- Top of a toy kitchen with a sink on the left and hobs on the right. A child leans on it with 200 N anywhere.
- Datum: middle upright's centre, uprights' front edge. Sizes are given as x / back.
- Rests on three 9 mm uprights at x = -258, 0 and 258, 308 mm deep. The middle one has dowels at 30 and 278 back, the left one 2 mm pilot holes likewise.
- Sink box: inside 208 wide, centred at x = -129, reaching 228 back; its 9 mm walls are level with the uprights' tops.
- Apron: 9 mm thick, in front of the uprights; a 207 mm wide tongue rises 9 mm to close the sink's front.
- Hob plates: pilot holes at x = 67 and 191, 114 and 214 back.
- Tap: pilot holes at x = -159 and -99, 256 back.
- Right upright: no fixing may show above it; a 19 mm square cleat stands inside it, and its screws come up at x = 244, 69 and 129 back.
- Splashback: against the rear edge; two screws come through it at x = -129 and 129, 4.5 mm above the uprights' tops.
- Packs within 600 x 450 mm; 10,000 a year.

One routed and painted MDF board, 535 x 317 x 9 mm, covers the uprights with 5 mm over at each side and 9 mm at the front, flush with the apron.

The sink opening is a notch open to the front, so the apron's tongue can close it. Its inside corners have the cutter's 3 mm radius. That leaves an 80 mm strip behind the sink as the weakest place. With 200 N in mid-span: 200 x 249 / 4 over 80 x 9² / 6 gives 11.5 MPa, which MDF bears. At the sides the sink's own walls carry the edge.

Hobs and tap are screwed from below, so their tops stay clean. Two countersunk screws go down into the left upright. Blind dowel holes, 6 mm deep, sit over the middle one. At the right, two 7 mm deep pilot holes underneath take the cleat.

All outer edges are rounded to 2 mm and the front corners to 5 mm, where a child leans.

The model, in CadQuery:

```python
"""Worktop. The origin is on the underside, 154 mm behind the brief's datum; y runs to the back and z up."""

import cadquery as cq

T = 9
TOP_EASE = 2
TOP_CORNER = 5
NOTCH_R = 3  # the cutter's radius in inside corners
WIDTH = 525
DEPTH = 308
TOP_LIP = 5
CLEAT = 19
CLEAT_Y = -55
SINK_W, SINK_D = 208, 228
HOB_PITCH = 124
HOB_Y = 10
TAP_Y = 102
TOP_SCREW_Y = 124
HOB_SCREW = 50
TAP_SCREW = 30
CLEAT_UP = 30
DOWEL_D = 4
DOWEL_FACE = 6
PILOT3, CLEAR3, HEAD3 = 2, 3.4, 6  # 3 mm wood screws
CLEAR4 = 4.5
HEAD4 = 8
LONG_PILOT = 17
SHORT_PILOT = 7
FRONT, REAR = -DEPTH / 2, DEPTH / 2
SIDE_X = (WIDTH - T) / 2
BAY_X = SIDE_X / 2
TOP_W = WIDTH + 2 * TOP_LIP
PAIR = (-1, 1)
TOP_SCREWS = [(-SIDE_X, j * TOP_SCREW_Y) for j in PAIR]
# On the underside the workplane's y runs toward the front
HOBS = [BAY_X + i * HOB_PITCH / 2 for i in PAIR]
HOB_SCREWS = [(x, -(HOB_Y + j * HOB_SCREW)) for x in HOBS for j in PAIR]
TAP_SCREWS = [(-BAY_X + i * TAP_SCREW, -TAP_Y) for i in PAIR]
CLEAT_X = SIDE_X - (T + CLEAT) / 2
CLEAT_SCREWS = [(CLEAT_X, -(CLEAT_Y + j * CLEAT_UP)) for j in PAIR]
EDGE_SCREWS = [(i * BAY_X, 0) for i in PAIR]  # through the splashback into the worktop

notch = (
    cq.Workplane("XY")
    .center(-BAY_X, FRONT)
    .rect(SINK_W, 2 * SINK_D)
    .extrude(T)
    .edges("|Z")
    .fillet(NOTCH_R)
)

top = (
    cq.Workplane("XY")
    .center(0, -T / 2)
    .rect(TOP_W, DEPTH + T)
    .extrude(T)
    .edges("|Z and <Y")
    .fillet(TOP_CORNER)
    .cut(notch)
    .faces("|Z")
    .edges()
    .fillet(TOP_EASE)
)

top = (
    top.faces(">Z")
    .workplane(origin=(0, 0, T))
    .pushPoints(TOP_SCREWS)
    .cskHole(CLEAR3, HEAD3, 90)
)
top = (
    top.faces("<Z")
    .workplane(origin=(0, 0, 0))
    .pushPoints(HOB_SCREWS)
    .cskHole(CLEAR3, HEAD3, 90)
)
top = (
    top.faces("<Z")
    .workplane(origin=(0, 0, 0))
    .pushPoints(TAP_SCREWS)
    .cskHole(CLEAR4, HEAD4, 90)
)
top = (
    top.faces("<Z")
    .workplane(origin=(0, 0, 0))
    .pushPoints([(0, j * TOP_SCREW_Y) for j in PAIR])
    .hole(DOWEL_D, DOWEL_FACE)
)
top = (
    top.faces("<Z")
    .workplane(origin=(0, 0, 0))
    .pushPoints(CLEAT_SCREWS)
    .hole(PILOT3, SHORT_PILOT)
)
top = (
    top.faces(">Y")
    .workplane(origin=(0, REAR, T / 2))
    .pushPoints(EDGE_SCREWS)
    .hole(PILOT3, LONG_PILOT)
)

result = top
```
